Two lead batteries stand side by side in a beach tractor and must stay put when it drops off a kerb or rides in a van. Something has to hold both down from above.

Each is 195 mm long, 130 mm wide, 165 mm high and weighs 10.5 kg. Between them is a gap of 16 mm. Two M8 bolts come up through it, 110 mm apart, centred on the batteries' length. Measured from the middle of the gap, carrying straps begin 63 mm out and terminals lie at 115 mm. The lid is 71 mm above the batteries. Take three times their weight, upward. The plastic cases must not be cut, and the air is damp and salty. 40 a year.

Three times 21 kg is 618 N. If all of it acted midway between the bolts, the moment would be 618 × 110 / 4 = 17 N m. A flat 56 x 2 mm strip would see about 455 MPa and fold. With its long edges turned up 16 mm it becomes a channel, and the stress falls to some 63 MPa.

So it is a 2 mm channel, 150 mm long, laser cut and bent twice. Galvanised sheet needs no paint for a part that stays under the lid.

At 56 mm wide it spans the gap and covers 20 mm of each battery, well short of the straps. The outer 4 mm curve up into the bend, so it rests on 16 mm. The lips point up, so the cases meet smooth bends along the sides instead of cut edges, and there is ample height below the lid. The two ends are still cut edges, and they lie on the cases, 22.5 mm short of the batteries' ends. Left sharp they could cut the plastic, so their lower edges are rounded to 0.5 mm, with a file, while the blank is still flat. Tumbling would blunt them too, but it would also wear the zinc on the faces, which has to last in salty air. The other cut edges are only deburred, for the hand that lifts the clamp out; that isn't drawn.

Two 9 mm holes take the bolts. With the nuts off it lifts away, and the batteries come straight out.

The model, in build123d:

```python
"""Battery clamp."""

from build123d import *

SIDES = (-1, 1)
CLEAR = {4: 4.5, 6: 6.6, 8: 9, 10: 11, 16: 17.5}  # clearance holes, ISO 273
CLAMP_T, CLAMP_L, CLAMP_W, CLAMP_LIP, CLAMP_BOLTS_X = 2, 150, 56, 16, (-55, 55)
CLAMP_END_R = 0.5  # filed onto the lower edges of both ends, which lie on the batteries' cases


def outline(points, plane=Plane.XY):
    """A closed sketch through corners (x, y), or (x, y, radius) where the corner is round."""
    with BuildSketch() as sketch:
        Polygon(*[p[:2] for p in points], align=None)
        for x, y, radius in (p for p in points if len(p) == 3):
            fillet(sketch.vertices().sort_by_distance((x, y, 0))[0], radius)
    face = sketch.face()
    return plane * (face if face.normal_at().Z > 0 else -face)


def folded(points, thickness, radius, plane):
    """The section of a bent sheet: points follow the middle of its thickness, radius is the inner one."""
    corners = [Vector(p) for p in points]
    ways = [(b - a).normalized() for a, b in zip(corners, corners[1:])]
    sides = []
    for side in SIDES:
        row = []
        for k, corner in enumerate(corners):
            before, after = ways[max(k - 1, 0)], ways[min(k, len(ways) - 1)]
            across = (before + after).rotate(Axis.Z, 90) / (1 + before.dot(after))
            turn = before.cross(after).Z * side
            spot = corner + across * side * thickness / 2
            row.append((spot.X, spot.Y) + ((radius + thickness * (turn < 0),) if abs(turn) > 1e-6 else ()))
        sides.append(row)
    return outline(sides[0] + sides[1][::-1], plane)


def along_x(x, y=0, z=0):
    return Plane((x, y, z), x_dir=(0, 1, 0), z_dir=(1, 0, 0))


y, z = (CLAMP_W - CLAMP_T) / 2, CLAMP_T / 2
with BuildPart() as clamp:
    extrude(folded([(-y, CLAMP_LIP), (-y, z), (y, z), (y, CLAMP_LIP)], CLAMP_T, CLAMP_T, along_x(-CLAMP_L / 2)), CLAMP_L)
    fillet(clamp.edges().filter_by(Axis.Y).group_by(Axis.Z)[0], CLAMP_END_R)  # runs on round the bends and up the lips
    with Locations([(x, 0) for x in CLAMP_BOLTS_X]):
        Hole(CLEAR[8] / 2)

result = clamp.part
```
